The cast base of a floor-mounted robot is open underneath, and cables bend round just inside the opening; this part closes it against dust and fingers. The opening is 256 mm across, in a recess of 290 mm whose face lies 11 mm above the floor and has six M4 threads, evenly spaced on a 272 mm circle. Part and screw heads must stay clear of the floor. It carries no load, and 800 a year are wanted.

With no load to carry, a flat disc does the job. It is cut by laser from 2 mm mild steel sheet, deburred so that it lies flat on its seat and can't cut a hand, and powder-coated against a damp floor.

At 288 mm it drops into the recess with 1 mm of play all round and laps the edge of the opening by 16 mm. The six holes are 4.5 mm and lie in the middle of that lap, 8 mm from the rim.

Sheet and M4 heads together take 2 + 4 = 6 mm of the 11, so 5 mm stays free above the floor and the heads need no countersinks. A pressed dish would be stiffer, but nothing here asks for stiffness, and it would need a tool.

The part in CadQuery (millimetres):

```python
"""Base plate. Its z = 0 is the face against the base, and its z points down to the floor; the base's own z = 0 is the floor."""

import cadquery as cq

SHEET = 2
CLEAR = {3: 3.4, 4: 4.5, 5: 5.5, 6: 6.6, 8: 9, 10: 11, 16: 17.5}
BASE_PLATE_D = 288

result = (
    cq.Workplane("XY")
    .circle(BASE_PLATE_D / 2)
    .polarArray((BASE_PLATE_D - 16) / 2, 0, 360, 6)
    .circle(CLEAR[4] / 2)
    .extrude(SHEET)
)
```
